Our hobbing machine keeps hob and blank in step through gears that the fitter swaps by hand. This is the largest wheel of the set. It must turn at 48/80 of the speed of a 48-tooth spur wheel of module 4, whose teeth are 36 mm wide.

It slides onto a 40 mm shaft with a 12 × 8 × 32 mm key and takes up 40 mm of its length. A 60 mm washer on the shaft's end holds it. In the machine's second gear train the same wheel sits on a like seat directly against another change gear, and their teeth must not rub. Centres are adjustable.

The shaft carries up to 190 N m. It drives the table through a 120:1 worm, and gears up to 1600 mm across are cut on that table. The wheels run under a closed cover, without an oil bath. We need 40 a year.

With module 4 and 80 teeth the pitch diameter is 320 mm. The wheel is turned from C45, broached and hobbed; the teeth are then induction-hardened against wear and the bore is ground.

Hobbed teeth are accurate enough, because the worm divides their errors. An error of 0.02 mm on a tooth moves the rim of a 1600 mm gear by 0.02 / 160 / 120 × 800 = 0.0008 mm. Strength isn't critical either: the teeth carry 190 / 0.16 = 1.2 kN over 36 mm of width.

The hub is 75 mm across and 40 mm long, and stands 2 mm proud of the teeth on both sides. Two wheels side by side touch at their hubs and keep 4 mm between their teeth. The hub also gives the 60 mm washer a full seat and leaves 14 mm of metal over the keyway.

Chamfers of 1 mm at both ends of the bore help the fitter to start it on the shaft, either way round.

The part in CadQuery (millimetres):

```python
"""Change gear 80."""

from math import acos, cos, degrees, pi, radians, sin, tan
import cadquery as cq


def polar(radius, angle):
    return radius * cos(radians(angle)), radius * sin(radians(angle))


KEY = {35: (10, 8, 5, 3.3), 38: (10, 8, 5, 3.3), 40: (12, 8, 5, 3.3), 42: (12, 8, 5, 3.3), 50: (14, 9, 5.5, 3.8), 65: (18, 11, 7, 4.4), 80: (22, 14, 9, 5.4)}  # DIN 6885
CORNER_R = 0.5  # in keyways
PRESSURE, BACKLASH = radians(20), 0.05  # each tooth is thinned by this share of a module
GEAR_M = 4
GEAR_W = 40


def hub_between(d, span, faces):
    """A hub over span, blended into the two faces of its wheel."""
    (low, top), r = faces, d / 2
    return (
        cq.Workplane("XZ")
        .moveTo(0, span[0])
        .lineTo(r, span[0])
        .lineTo(r, low - 1)
        .tangentArcPoint((r + 1, low), relative=False)
        .lineTo(r + 1.1, low)
        .lineTo(r + 1.1, top)
        .lineTo(r + 1, top)
        .tangentArcPoint((r, top + 1), relative=False)
        .lineTo(r, span[1])
        .lineTo(0, span[1])
        .close()
        .revolve(360, (0, 0), (0, 1))
    )


def half_tooth(module, teeth, radius):
    """Half the angle that a 20 degree involute tooth takes at a radius."""
    def involute(angle):
        return tan(angle) - angle
    pitch = module * teeth / 2
    thick = module * (pi / 2 - BACKLASH)
    return degrees(thick / 2 / pitch + involute(PRESSURE) - involute(acos(min(1, pitch * cos(PRESSURE) / radius))))


def gear_section(module, teeth):
    """An involute wheel with a tooth on +x, and the root fillets that the hob leaves."""
    pitch = module * teeth / 2
    base, root, tip = pitch * cos(PRESSURE), pitch - 1.25 * module, pitch + module
    fillet_of_root = (((base, 0), (root + 0.14 * module, 0.125), (root + 0.025 * module, 0.44)) if base > root else
                      ((root + 0.2 * module, 0), (root + 0.07 * module, 0.076), (root, 0.24)))
    foot, edges = fillet_of_root[0][0], []
    flank = [(r, half_tooth(module, teeth, r)) for r in (foot, (foot + tip) / 2, tip)]
    for k in range(teeth):
        at, step = 360 * k / teeth, 360 / teeth
        rising, falling = [polar(r, at - a) for r, a in flank], [polar(r, at + a) for r, a in flank[::-1]]
        down, up = [[polar(r, middle + side * (flank[0][1] + degrees(run * module / r))) for r, run in fillet_of_root]
                    for middle, side in ((at, 1), (at + step, -1))]
        edges += [
            cq.Edge.makeThreePointArc(*rising),
            cq.Edge.makeLine(rising[-1], falling[0]),
            cq.Edge.makeThreePointArc(*falling),
            cq.Edge.makeThreePointArc(*down),
            cq.Edge.makeLine(down[-1], up[-1]),
            cq.Edge.makeThreePointArc(*up[::-1]),
        ]
    return cq.Wire.assembleEdges(edges)


def spur_teeth(module, teeth, span):
    return (
        cq.Workplane("XY")
        .add(gear_section(module, teeth))
        .toPending()
        .extrude(span[1] - span[0])
        .translate((0, 0, span[0]))
    )


teeth = 80
hole = 40

width, _, _, depth = KEY[hole]
keyway = (
    cq.Workplane("XY")
    .box(hole / 2 + depth, width, GEAR_W, centered=(False, True, False))
    .edges("|Z")
    .fillet(CORNER_R)
)

gear = (
    spur_teeth(GEAR_M, teeth, (2, GEAR_W - 2))
    .union(hub_between(hole + 35, (0, GEAR_W), (2, GEAR_W - 2)))
    .faces(">Z")
    .workplane(origin=(0, 0, 0))
    .hole(hole)
    .faces("<Z or >Z")
    .edges(cq.selectors.RadiusNthSelector(0))
    .chamfer(1)
    .cut(keyway)
)

result = gear
```
